- Insulates a high-voltage coil from an earthed transformer core: 5.7 kV peak, at most 2 kV/mm in the solid.
- Datum: coil centre; x across, v up, z along the core leg.
- Coil: 72.5 x 58.5 mm outside, 19.5 mm long, centred on a former 46.5 x 32.5 mm outside and 25.5 mm long. They arrive as one wound piece.
- Room: core legs at x = ±40, case floor and cover at v = ±35.5 mm; 26 mm along z.
- On the +z side, 16 mm is free before the next coil. Two loose steel packs of 60 g stand there, centred at x = ±30, undersides at v = -13 mm, and need support until varnished.
- A thermal fuse, 8 x 7 x 3 mm, sits against the +z face at (-4, 23).
- Two 3.2 mm HV cables leave towards -z at (-10, 21) and (31, 21), over a core yoke that reaches v = 13 mm.
- 500 a year.

At 5.7 kV, 3 mm of solid insulation works at 1.9 kV/mm. Air bubbles would break down first, so I cast epoxy under vacuum round the former and winding.

The body is 79 x 65 mm at the +z face and 25.5 mm long. It tapers by 0.6° for release; I start with 3.25 mm over the coil so that 3 mm remains at its far end. Both end walls are 3 mm.

The other features come out of the same mould. Two ledges, 12 mm wide and 12 mm long, have their tops at v = -13 mm and carry the steel packs. Two 2 mm ribs, 7.5 mm apart, locate the fuse with 0.5 mm of play. On the opposite face, 9 mm bosses surround each cable for 8 mm with nearly 3 mm of epoxy, and pass 3.5 mm above the yoke.

The model, in build123d:

```python
"""Secondary casting."""

from build123d import *

DRAFT = 0.6
CORE_LEG = 40
CORE_STACK = 26
COIL_PLAY = 0.5
WINDOW_W = CORE_LEG / 2
EYE_W, EYE_H, EYE_R = CORE_LEG + COIL_PLAY, CORE_STACK + COIL_PLAY, 0.5
CAST_L, CAST_WALL = 25.5, 3
SECONDARY_L, SECONDARY_BUILD = CAST_L - 2 * CAST_WALL, 13  # 67 layers of 0.16 wire and 0.03 paper take 12.7
SECONDARY_LEADS, BOSS_D, BOSS_L, HV_CABLE_D = [(-10, 21), (31, 21)], 9, 8, 3.2  # start, finish: spliced and cast into the bosses
SHUNT_X, LEDGE = (CORE_LEG + WINDOW_W) / 2, (12, 4, 12)  # each shunt stands on a ledge of the casting
FUSE_AT, FUSE, FUSE_RIB = (-4, 23), (8, 7, 3), 2
DOWN = (Align.CENTER, Align.CENTER, Align.MAX)


def round_leg(build):
    """The outline of what lies build thick round the coils' eye."""
    with BuildSketch() as outline:
        RectangleRounded(EYE_W + 2 * build, EYE_H + 2 * build, EYE_R + build)
    return outline.sketch


def coil(below, build, length):
    """What is wound round the centre leg, over a layer of thickness below."""
    with BuildPart() as piece:
        with BuildSketch():
            add(round_leg(below + build))
            add(round_leg(below), mode=Mode.SUBTRACT)
        extrude(amount=length / 2, both=True)
    return piece.part


def make_secondary_winding():
    return coil(CAST_WALL, SECONDARY_BUILD, SECONDARY_L)


front, back = Plane.XY.offset(CAST_L / 2), Plane.XY.offset(-CAST_L / 2)
with BuildPart() as casting:
    with BuildSketch(front):
        add(round_leg(SECONDARY_BUILD + 2 * CAST_WALL + COIL_PLAY / 2))
    extrude(amount=-CAST_L, taper=DRAFT)
    with BuildSketch(front), Locations((0, -(CORE_STACK + LEDGE[1]) / 2)), GridLocations(2 * SHUNT_X, 0, 2, 1):
        RectangleRounded(*LEDGE[:2], 1)
    extrude(amount=LEDGE[2], taper=DRAFT)
    with BuildSketch(front), Locations(FUSE_AT), GridLocations(0, FUSE[1] + FUSE_RIB + COIL_PLAY, 1, 2):  # the thermal fuse's seat
        Rectangle(FUSE[0], FUSE_RIB)
    extrude(amount=FUSE[2], taper=DRAFT)
    with BuildSketch(back), Locations(SECONDARY_LEADS):
        Circle(BOSS_D / 2)
    extrude(amount=-BOSS_L, taper=DRAFT)
    with Locations(SECONDARY_LEADS):
        Cylinder(HV_CABLE_D / 2, CAST_L, align=DOWN, mode=Mode.SUBTRACT)
    with BuildSketch():
        add(round_leg(CAST_WALL))
    extrude(amount=CAST_L / 2, both=True, mode=Mode.SUBTRACT)
    add(make_secondary_winding(), mode=Mode.SUBTRACT)

result = casting.part
```
